This gear drives a mower's wheel shaft at 96 rpm, with 45 N m rated and 72 N m peak, in grease.

Its pinion has 11 teeth of module 1.25, 20 degrees, profile shift +0.42, is hardened, and lies 42.5 mm away; the gear must turn 5.18 times slower. Measured inward along the shaft from a spacer ring, the pinion's teeth cover 0 to 19 mm and a collar stands at 25 mm. The gear fills the length between ring and collar, since the axle nut clamps through it. Its seat is 22.02 mm across, with a 6 x 6 x 22 mm key sunk 3.5 mm. From 19 to 28 mm another gear's rim passes 18 mm from the axis. The case leaves a radius of 37.5 mm. Make 2,400 a year, four for each mower.

The ratio gives 57 teeth, and the centre distance then asks for a profile shift of -0.42 to match the pinion. The tips reach 36.4 mm, inside the case.

At the peak the teeth carry 72 N m / 35.6 mm = 2.0 kN. The face is 18 mm wide, which uses nearly the whole pinion and stays 1 mm clear of the neighbouring gear. 16MnCr5, hobbed and case-hardened, gives hard flanks on a tough core; the bore is ground afterwards for its press fit.

A hub 7 mm long fills the space to the collar. Its 34 mm diameter passes the other gear's rim by 1 mm. The hub also lengthens the bore to 25 mm, so that it covers the whole key.

The model, in CadQuery:

```python
"""Output gear."""

import math
import cadquery as cq

LAST_STAGE = (1.25, 11, 57)
SHIFT, BACKLASH = 0.42, 0.06
OUTPUT_GEAR_Z = (23, 41)
GEAR_HUB = (34, 7)
OUTPUT_GEAR_BORE = 22
GEAR_KEY = (6, 6, 3.5)  # DIN 6885: width, height, depth in the shaft


def polar(radius, angle):
    return (radius * math.cos(math.radians(angle)), radius * math.sin(math.radians(angle)))


def turned(profile):
    """Revolves an outline of (radius, z) about z."""
    return cq.Workplane("XZ").polyline(profile).close().revolve(360, (0, 0, 0), (0, 1, 0))


def gear(module, teeth, shift):
    """The outline of involute teeth of 20 degrees, one of them on +x."""
    angle, pitch = math.radians(20), module * teeth / 2
    base, root, tip = pitch * math.cos(angle), pitch - module * (1.25 - shift), pitch + module * (1 + shift)

    def involute(a):
        return math.tan(a) - a

    def half(r):
        return math.degrees((math.pi / 2 + 2 * shift * math.tan(angle) - BACKLASH / module) / teeth
                            + involute(angle) - involute(math.acos(min(base / r, 1))))

    radii = (root, 0.42 * root + 0.58 * tip, tip)
    outline = cq.Workplane("XY")
    for k in range(teeth):
        middle = 360 * k / teeth
        up, down = ([polar(r, middle + side * half(r)) for r in radii] for side in (-1, 1))
        outline = outline.lineTo(*up[0]) if k else outline.moveTo(*up[0])
        outline = outline.threePointArc(up[1], up[2]).lineTo(*down[2]).threePointArc(down[1], down[0])
    return outline.close()


def hub_outline(width, d, length):
    """A gear's hub from its end down to the blend at its root."""
    return [(d / 2 - 0.5, width + length), (d / 2, width + length - 0.5), (d / 2, width + 1), (d / 2 + 1, width)]


bore = OUTPUT_GEAR_BORE
width = OUTPUT_GEAR_Z[1] - OUTPUT_GEAR_Z[0]
length = width + GEAR_HUB[1]

key_width, key_height, key_depth = GEAR_KEY
keyway_reach = bore / 2 - key_depth + key_height + 0.3

module, _, teeth = LAST_STAGE
wheel = gear(module, teeth, -SHIFT).extrude(width)
wheel = wheel.union(turned([(0, width), (0, length), *hub_outline(width, *GEAR_HUB)]))
wheel = wheel.cut(turned([(0, 0), (bore / 2 + 0.4, 0), (bore / 2, 0.4), (bore / 2, length - 0.4),
                          (bore / 2 + 0.4, length), (0, length)]))
wheel = wheel.cut(cq.Workplane("XY").box(keyway_reach, key_width, length, centered=(False, True, False)))

result = wheel
```
